Slides down a pipette's tip holder and pushes the used tip off. Datum: the sleeve's lower end at rest, 12.5 mm above the holder's end; heights upward.
- Tips: collars 4.5 to 6 mm outside, rim 7.6 mm below datum.
- Holder: 4.0 mm across at datum, 4.4 mm at 16 mm, 7.8 mm at 21.5 mm, then slowly to 8.7 mm at 52 mm.
- Stroke: 11.5 mm down.
- Drive: a steel arm of 0.8 mm strip, curved to 4.55 mm inner radius around the holder. It comes from above; its end lies at 39 mm, 6.8 mm wide and 1.7 mm deep, with a hole of 2.1 × 3.0 mm centred 6.4 mm above that end. From about 55 mm the arm bends outward. It is joined once, at assembly.
- Thrust up to 45 N.
- Ethanol, steam at 121 °C.
- Production: 20,000 a year.

The lower bore has to clear the 4.0 mm holder and still catch the smallest collar, 4.5 mm. I make it 4.15 mm. On that collar 45 N bears on 2.4 mm², 19 MPa, which polypropylene stands. Above, the bore follows the holder's shape and opens to 9.1 mm at the top.

The sleeve is 52.2 mm long, so it ends below the arm's bend and still holds 13 mm of the arm. Its outside grows from 6.2 mm at the foot to 12.6 mm, wide enough to house the arm's end.

The arm slides into an undercut slot, where two lips hold its edges. The slot's floor at 39 mm takes the thrust. A barb 0.6 mm high snaps into the arm's hole; it sits on a tongue 6 mm long, freed by two slits and a window, so no screw or glue is needed.

Polypropylene flexes at the tongue and bears steam. The mould splits lengthwise round a long core. The front has a flat and a slot through the wall, the side a small pip.

The part in FreeCAD (millimetres):

```python
"""Ejector sleeve."""

import math
import FreeCAD as App
import Part
from FreeCAD import Vector

DRAFT = 0.6
PLAY = 0.12  # of the arm's end in its slot, half of it on each side
ARM_Z = -66
ARM_T = 0.8
ARM_R = 4.55
TANG_W = 6.8
TANG_DEPTH = 1.7
SLEEVE_Z, SLEEVE_L, SLEEVE_D, SLEEVE_BORE = -105, 52.2, 12.6, 4.15
PIP_AT = SLEEVE_L - 7.5
BARB_AT, BARB_W, BARB_L, BARB_H, TONGUE_L = 5, 1.8, 2.8, 0.6, 6  # from the arm's end
AXIS = Vector(0, 0, 1)


def xz_face(points, y=0):
    """A face through (x, z) points."""
    points = [Vector(x, y, z) for x, z in points]
    return Part.Face(Part.makePolygon(points + points[:1]))


def tang_profile(z, grow):
    """The outline of the tang's slot at height z, grown by the draft."""
    back = ARM_R + ARM_T
    radius = back + 0.02 + grow
    x = back - TANG_DEPTH - PLAY / 2 - grow
    y = (TANG_W + PLAY) / 2 + grow
    corner = math.sqrt(radius**2 - y**2)
    a, b = Vector(corner, -y, z), Vector(corner, y, z)
    c, d = Vector(x, y, z), Vector(x, -y, z)
    return Part.Wire([
        Part.Arc(a, Vector(radius, 0, z), b).toShape(),
        Part.LineSegment(b, c).toShape(),
        Part.LineSegment(c, d).toShape(),
        Part.LineSegment(d, a).toShape(),
    ])


def sleeve_room():
    """The sleeve's bore and the undercut slot that traps the arm's tang."""
    tang, back = ARM_Z - SLEEVE_Z, ARM_R + ARM_T
    grow = (SLEEVE_L - tang) * math.tan(math.radians(DRAFT))
    slot = Part.makeLoft([tang_profile(tang, 0), tang_profile(SLEEVE_L, grow)], True, True)
    bore = xz_face([(0, 0), (SLEEVE_BORE / 2, 0), (2.43, 15), (4.2, 20.3), (ARM_R, SLEEVE_L), (0, SLEEVE_L)])
    room = slot.fuse(bore.revolve(Vector(0, 0, 0), AXIS, 360)).removeSplitter()
    # the barb, and the window under it
    barb = tang + BARB_AT
    profile = xz_face(
        [(back - BARB_H, tang), (back + 1, tang), (back + 1, barb + BARB_L), (back, barb + BARB_L), (back - BARB_H, barb + 0.6)],
        -BARB_W / 2,
    )
    return room.cut(profile.extrude(Vector(0, BARB_W, 0)))


def front_slot(x, radius):
    """The outline of the front slit at x."""
    half = (19 - 3.2) / 2
    low, high = 31.5 - half, 31.5 + half
    a, b = Vector(x, radius, low), Vector(x, radius, high)
    c, d = Vector(x, -radius, high), Vector(x, -radius, low)
    return Part.Wire([
        Part.LineSegment(a, b).toShape(),
        Part.Arc(b, Vector(x, 0, high + radius), c).toShape(),
        Part.LineSegment(c, d).toShape(),
        Part.Arc(d, Vector(x, 0, low - radius), a).toShape(),
    ])


r, room = SLEEVE_D / 2, sleeve_room()

outline = [(r, 21), (r, SLEEVE_L), (0, SLEEVE_L), (0, 0), (3.1, 0), (3.55, 13.3), (4.45, 13.3)]
outline = [Vector(x, 0, z) for x, z in outline]
# the arc leaves the outer wall tangentially
dx, dz = r - 4.45, 21 - 13.3
arc_r = (dx**2 + dz**2) / (2 * dx)
half_angle = math.asin(dz / arc_r) / 2
middle = Vector(r - arc_r + arc_r * math.cos(half_angle), 0, 21 - arc_r * math.sin(half_angle))
edges = [Part.LineSegment(p, q).toShape() for p, q in zip(outline, outline[1:])]
edges.append(Part.Arc(outline[-1], middle, outline[0]).toShape())
part = Part.Face(Part.Wire(edges)).revolve(Vector(0, 0, 0), AXIS, 360)

part = part.fuse(Part.makeSphere(0.85, Vector(0, 0.65 - r, PIP_AT)))  # pip on the side
part = part.removeSplitter().cut(room)

# a window and two slits free the barb's tongue
tang = ARM_Z - SLEEVE_Z
part = part.cut(Part.makeBox(4, BARB_W, BARB_AT, Vector(r - 2, -BARB_W / 2, tang)))
for y in (-BARB_W / 2 - 1, BARB_W / 2):
    part = part.cut(Part.makeBox(4, 1, BARB_AT + TONGUE_L, Vector(r - 2, y, tang)))

# flat and slit on the front
part = part.cut(Part.makeBox(1.6, SLEEVE_D, 8.8, Vector(-r - 0.8, -r, SLEEVE_L - 8.8)))
slit = Part.makeLoft(
    [front_slot(-r, 1.6), front_slot(-r + 3, 1.6 - 3 * math.tan(math.radians(DRAFT)))], True, True
)
part = part.cut(slit)

result = part.removeSplitter()
Part.show(result)
```
